The two front legs of a 12 kg drone meet the fuselage here. Each is a solid carbon rod, 8 mm in diameter and 330 long, that must come out for repair.

Take x from the centre plane, z from the ground, and y aft from the plane of the legs. The rods start at x = ±283, z = 5 and rise inward at 48.5 degrees to the ground. A 6 mm plywood frame stands behind them, its front face at y = 6; it can be drilled, but must not carry the legs' bending. Two 10 mm tubes pass fore and aft at x = ±60, z = 268. The skin's inside is at x = ±98 at z = 237, and at z = 216 at x = ±75.

A hard landing puts 102 N upward on each foot. Once it is built in, tools reach it only from the front. 60 sets a year.

Two separate sockets would each twist the plywood with 21 N m. So I make both in one piece with a bar between them, and the two moments cancel in the metal. Milled 6061 does it from flat bar.

The bar is 22 mm high and 6 thick. About 21 N m on 6 x 22² / 6 = 484 mm³ is 43 MPa, far below what 6061-T6 yields at. Fillets of 5.5 mm ease the corners into the sockets. The flat back lies against the frame, and eight M3 threads spread what is left of the load over it.

Each socket is 25 x 36 mm and 15 deep. Its bore is reamed to 8.1 mm, 31 deep, with a small lead-in for the rod. An M4 set screw from the front presses on the rod 26 mm in, near its inner end. There the rod hardly bends, with about 3 N m against 20 at the socket's mouth, so the screw's mark doesn't weaken it where it works.

The part in CadQuery (millimetres):

```python
"""Leg socket. Both legs' sockets and the bar between them, which carries their bending past the plywood; y = 0 is the legs' plane.
The set screws bear on the rods near their inner ends, where these hardly bend, and are reached from the front."""

import cadquery as cq

SIDES = (-1, 1)
BOND = 0.1  # the rod's play in its bore, on the diameter
LEAD_IN = 0.4
LEG_TRACK, LEG_ANGLE, LEG_D, LEG_LENGTH = 566, 48.5, 8, 330
FOOT_D = 10
LEG_SOCKET, LEG_SOCKET_Y, LEG_SOCKET_DEPTH, LEG_SOCKET_HOLES = (25, 36), (-9, 6), 31, (17, 24)
LEG_BRIDGE, LEG_SCREW_DEPTH = ((226, 248), 6), 26  # the bar between the two sockets


def reamed(d, depth):
    """A reamed blind hole up from the origin, with its lead-in; the drill has gone deeper."""
    core, drilled = d - 0.2, depth + 0.5
    outline = [
        (0, 0),
        (d / 2 + LEAD_IN, 0),
        (d / 2, LEAD_IN),
        (d / 2, depth),
        (core / 2, depth),
        (core / 2, drilled),
        (0, drilled + 0.3 * core),
    ]
    return cq.Workplane("XZ").polyline(outline).close().revolve(360, (0, 0, 0), (0, 1, 0))


def leg_place(side, along):
    """A place on a main leg, measured from the middle of its foot; z points up the leg."""
    foot = cq.Location((side * LEG_TRACK / 2, 0, FOOT_D / 2), (0, 1, 0), side * (LEG_ANGLE - 90))
    return foot * cq.Location((0, 0, along))


def socket_place(side):
    return leg_place(side, LEG_LENGTH - LEG_SOCKET_DEPTH)


(wide, long), (front, rear), (bar, bar_t) = LEG_SOCKET, LEG_SOCKET_Y, LEG_BRIDGE
places = [socket_place(side) for side in SIDES]
middles = [(place * cq.Location((0, 0, long / 2))).toTuple()[0] for place in places]

ends = (
    cq.Sketch()
    .push([cq.Location((x, z, 0), (0, 0, 1), side * (90 - LEG_ANGLE)) for side, (x, _, z) in zip(SIDES, middles)])
    .rect(wide, long)
    .reset()
    .vertices()
    .fillet(3)
    .reset()
)
low, high = [cq.selectors.BoxSelector((-LEG_TRACK, z - 0.01, -1), (LEG_TRACK, z + 0.01, 1)) for z in bar]
outline = (
    ends.copy()
    .reset()
    .push([(0, (bar[0] + bar[1]) / 2)])
    .rect(middles[1][0] - middles[0][0], bar[1] - bar[0])
    .reset()
    .clean()
    .vertices(low + high)
    .fillet(5.5)
    .reset()
)
socket = cq.Workplane("XZ", origin=(0, rear, 0)).placeSketch(ends).extrude(rear - front)
socket = socket.union(cq.Workplane("XZ", origin=(0, rear, 0)).placeSketch(outline).extrude(bar_t))

screws = (
    cq.Workplane("XZ", origin=(0, rear, long / 2))
    .rarray(*LEG_SOCKET_HOLES, 2, 2)
    .circle(3 / 2)
    .extrude(rear - front)
)
set_screw = cq.Workplane("XZ", origin=(0, 0, LEG_SCREW_DEPTH)).circle(4 / 2).extrude(-front)
holes = reamed(LEG_D + BOND, LEG_SOCKET_DEPTH).union(set_screw).union(screws)
for place in places:
    socket = socket.cut(cq.Workplane(obj=holes.val().moved(place)))

result = socket
```
